A robot car's front axle rocks about a lengthwise pivot below the deck. Two hangers carry that pivot, one ahead of the axle and one behind. Datum: the pivot axis, above the axle's middle; x runs to the rear.

- Deck underside: 32 mm above the pivot. M3 screws from above at y = ±21, at x = -12 for the front hanger and x = 26 for the rear one.
- Pivot bushes, 10 mm across, bear on the hangers' outward faces at x = -20 and x = 20. An M4 screw through each bush pulls it tight from outside.
- Within 50 mm of the middle, motors reach 16.5 mm from the axle's line, but they leave the middle 28 mm of the width free.
- Load on each: 66 N upward. With both motors stalled, 75 N more or less.
- The insides cannot be reached with a spanner.
- 4,000 a year.

An angle of 2 mm 5052-H32 does this: a flange under the deck and a leg down to the pivot. It is laser cut, bent once, drilled for the flange's nuts and anodised. Those two holes end 1.9 mm from the bend, which would pull them out of round if they were cut before it.

One shape serves both places if both flanges point to the rear. The deck screws lie 8 mm behind the leg's front face. With 2 mm sheet, that puts the bush faces at -20 and +20 mm for the two screw positions given.

The leg tapers from 56 mm at the deck to a 7 mm radius round the pivot. The wide root holds it square against sideways forces, and the narrow end still backs the 10 mm bush. The leg stays 1.5 mm clear of the motors.

Since no spanner gets in, all threads are press-in nuts: a 5.4 mm hole for M4 at the pivot and two 4.2 mm holes for M3 in the flange. The pivot nut goes in from the side away from the bush, so the screw pulls it into the sheet.

The model, in OpenSCAD:

```openscad
// Pivot hanger. z = 0 is the leg's front face; z runs to the rear and y down.
// The pivot is at x = 0, y = 28, and the deck's underside at y = -4.

$fn = 96;

DECK_TOP = 81;
PIVOT_Z = 47;  // like DECK_TOP, a height above the ground
T = 2;
BEND_R = 2;
BEND_OUT = BEND_R + T;
CORNER_R = 3;
CLINCH_HOLE = 4.2;
M4_CLINCH_HOLE = 5.4;
HANGER_FLANGE = 15;
HANGER_SCREW_AT = 8;
HANGER_WIDTH = 56;
HANGER_SCREW_PITCH = 42;
HANGER_R = 7;
eps = 0.01;

function polar(radius, angle) = radius * [cos(angle), sin(angle)];

// A quarter bend from the leg's upper edge to the flange.
module bend(width, t = T, radius = BEND_R) {
    outside = radius + t;
    rotate([90, 0, 90])
        linear_extrude(width, center = true)
            translate([0, outside])
                intersection() {
                    difference() {
                        circle(outside);
                        circle(radius);
                    }
                    translate([-outside, -outside]) square(outside);
                }
}

// An outline that tapers from its root, at y = base, to a round end about (0, height).
module tongue(root, base, height, radius) {
    half = root / 2;
    lean = atan2(base - height, half) + acos(radius / norm([half, height - base]));
    steps = $fn / 2;
    polygon(concat(
        [[-half, base], [half, base]],
        [for (i = [0:steps]) [0, height] + polar(radius, lean + (180 - 2 * lean) * i / steps)]
    ));
}

module flap(width, length, radius = CORNER_R) {
    hull() {
        translate([-width / 2, 0]) square([width, length - radius]);
        for (k = [-1, 1])
            translate([k * (width / 2 - radius), length - radius]) circle(radius);
    }
}

HANGER_NUTS = [for (k = [-1, 1]) [k * HANGER_SCREW_PITCH / 2, -BEND_OUT, HANGER_SCREW_AT]];

// An angle under the deck; a clinch nut in its leg takes one pivot screw of the swing axle.
module pivot_hanger_blank() {
    drop = DECK_TOP - T - BEND_OUT - PIVOT_Z;
    linear_extrude(T)
        difference() {
            tongue(HANGER_WIDTH, 0, drop, HANGER_R);
            translate([0, drop]) circle(d = M4_CLINCH_HOLE);
        }
    bend(HANGER_WIDTH);
    translate([0, T - BEND_OUT, BEND_OUT])
        rotate([90, 0, 0])
            linear_extrude(T)
                flap(HANGER_WIDTH, HANGER_FLANGE - BEND_OUT);
}

difference() {
    pivot_hanger_blank();
    for (spot = HANGER_NUTS)
        translate(spot)
            rotate([90, 0, 0])
                cylinder(d = CLINCH_HOLE, h = 2 * (T + eps), center = true);
}
```
